Children should see the pilot through the front of this toy aircraft's cabin. Datum: floor at the toy's centre, x across, y to the nose, z up, mm. The piece stands on a deck at z 42, 1.5 thick, with a slot 3.1 across × 7.6 along the dome's foot, centred at each of (±40.7, 39), so that its outer edge is at x ±42.3. It continues a domed cabin frame with a 1.5 skin. The dome's outside passes (±44, 32), (±41.5, 54), (±33, 67.5), (±19, 72) and (0, 72.5) at the deck, and (±19, 31), (±15, 38) and (0, 41.5) at its flat top, z 104. From the top outline it has come 20, 43, 66, 86 and 96.5% of the way out to the foot at z 102.5, 97.2, 87.9, 74.2 and 58.7. The frame is open in front of y 33.5 at the deck and y 36.5 near the roof. Above z 100.5 its roof runs on over the opening, as a visor to y 59 between two lugs that reach y 63. A rib inside it ends at y 27.5. A child's lean of 150 N on the roof may press the frame onto this piece. Later a tooth fills the inner part of each slot, leaving 1.8 for what passes through. We need 30,000 a year.

Clear and tough enough to be leaned on points to polycarbonate, injection moulded in a polished tool.

The outside follows the dome 1.8 mm in, which is the frame's skin plus a 0.3 mm gap. A lean on the roof closes that gap, and the screen's curved 1.2 mm wall then shares the load down to the deck.

The rear edge starts at y 31 and leans back slightly as it rises. The frame covers it by 2.5 mm at the deck and about 7 mm near the roof, so no bare edge shows. It still stays clear of the rib.

Two hooks hold the screen down. Each leg is 7 mm wide and 1.5 mm thick, so it fits the 1.8 mm left beside the tooth. Its barb catches 1.2 mm under the deck, with 0.3 mm of play in height. The sloping nose below the barb pushes the leg inward as it enters. With 1.8 mm down to the barb the leg is too short to bend, so the screen's side wall flexes by the 1.2 mm.

The model, in build123d:

```python
"""Windscreen."""

import functools
import math
from build123d import *

HEIGHT = 110
WALL = 1.5
CABIN_WALL = 1.2  # the windscreen's wall
GAP = 0.3  # between mouldings that nest in each other
DECK = 42
CABIN_FOOT = [(0, -68), (15, -66.5), (29, -59), (39, -42), (43.5, -15), (44.5, 10), (44, 32), (41.5, 54), (33, 67.5), (19, 72), (0, 72.5)]
CABIN_TOP = [(0, -14), (6, -13.5), (12, -12), (17, -7), (20, 2), (21, 12), (20.5, 22), (19, 31), (15, 38), (8, 41), (0, 41.5)]
CABIN_FLANK = [(0, 0), (0.2, 0.025), (0.43, 0.11), (0.66, 0.26), (0.86, 0.48), (0.965, 0.73), (1, 1)]
ROOF = 104
SCREEN_INSET = WALL + GAP  # under a child's weight the roof closes this gap and bears on the windscreen
SCREEN_EDGE = 31
EDGE_LEAN = 3
SCREEN_HOOKS = [(42, 39)]
HOOK_WIDTH, HOOK_PROUD, HOOK_BARB, HOOK_NOSE = 7, 0.2, 1.3, 4
HOOK_CATCH = WALL + GAP


def tan(degrees):
    return math.tan(math.radians(degrees))


def whole(half):
    """A half outline and its mirror image, as one loop of points."""
    return [Vector(x, y) for x, y in half + [(-x, y) for x, y in half[-2:0:-1]]]


def loop(points, like):
    """A closed spline through the points, paced like another loop so that lofts don't twist."""
    knots = [0]
    for a, b in zip(like, like[1:] + like[:1]):
        knots.append(knots[-1] + (b - a).length)
    start = (points[1] - points[-1]) / (2 * knots[1])
    return Edge.make_spline(points + points[:1], [start, start], parameters=knots, scale=False)


def headings(points):
    """The direction of a loop at each of its points."""
    return [((b - p).normalized() + (p - a).normalized()).normalized() for a, p, b in zip(points[-1:] + points, points, points[1:] + points[:1])]


def bowl(flat, z_flat, rim, z_rim, flank, inset):
    """A smooth solid from a flat outline to a rim; inset moves its skin inward, square to itself."""
    flat, rim, way = whole(flat), whole(rim), math.copysign(1, z_rim - z_flat)
    rows = [[a + (b - a) * out + Vector(0, 0, z_flat + (z_rim - z_flat) * up) for a, b in zip(flat, rim)] for out, up in flank]
    levels = [[p + Vector(0, 0, way * inset) for p in rows[0]]]
    for before, row, after in zip(rows, rows[1:], rows[2:] + [None]):
        climbs = [(p - before[k]).normalized() + ((after[k] - p).normalized() if after else Vector()) for k, p in enumerate(row)]
        moved = [p + climb.cross(along).normalized() * way * inset for p, climb, along in zip(row, climbs, headings(row))]
        z = sum(p.Z for p in moved) / len(moved) if after else z_rim
        levels.append([p + climb * ((z - p.Z) / climb.Z) for p, climb in zip(moved, climbs)])
    return Solid.make_loft([Wire([loop(level, rim)]) for level in levels])


@functools.cache
def cabin(inset):
    return bowl(CABIN_TOP, ROOF, CABIN_FOOT, DECK, CABIN_FLANK, inset)


def hook_places(points, inset):
    """The places on the foot of the cabin's wall that are nearest to these points, on both sides, with x pointing outward."""
    foot = cabin(inset).faces().sort_by(Axis.Z)[0].edge()
    places = []
    for x, y in points:
        for side in (1, -1):
            point = foot.closest_points(Vector(side * x, y, DECK))[0]
            out = foot.tangent_at(point).cross(Vector(0, 0, 1))
            places.append(Plane(point, x_dir=out if out.X * side > 0 else -out, z_dir=(0, 0, 1)).location)
    return places


def hook():
    """A leg that passes through the deck and catches under it."""
    face, back, tip = HOOK_PROUD, HOOK_PROUD - WALL, -HOOK_CATCH - HOOK_NOSE
    with BuildPart() as part:
        with BuildSketch(Plane.XZ):
            Polygon((back, 0), (back + 0.05, tip + 2), (back + 0.6, tip), (face - 0.1, tip), (face + HOOK_BARB, -HOOK_CATCH - 0.8), (face + HOOK_BARB, -HOOK_CATCH), (face, -HOOK_CATCH), (face, 0), (back + 0.4, 4), align=None)
        extrude(amount=HOOK_WIDTH / 2, both=True)
    return part.part


def across(points, reach=60):
    """A prism across the cabin through (y, z) points."""
    with BuildPart() as part:
        with BuildSketch(Plane.YZ):
            Polygon(*points, align=None)
        extrude(amount=reach, both=True)
    return part.part


def behind_screen(reach=60):
    """All that lies behind the windscreen's edge."""
    lean = (HEIGHT - DECK) * tan(EDGE_LEAN / 2)
    return across([(-75, DECK), (SCREEN_EDGE, DECK), (SCREEN_EDGE - lean, HEIGHT), (lean - 75, HEIGHT)], reach=reach)


with BuildPart() as screen:
    add(cabin(SCREEN_INSET))
    add([cabin(SCREEN_INSET + CABIN_WALL), behind_screen()], mode=Mode.SUBTRACT)
    with Locations(hook_places(SCREEN_HOOKS, SCREEN_INSET)):
        add(hook())

result = screen.part
```
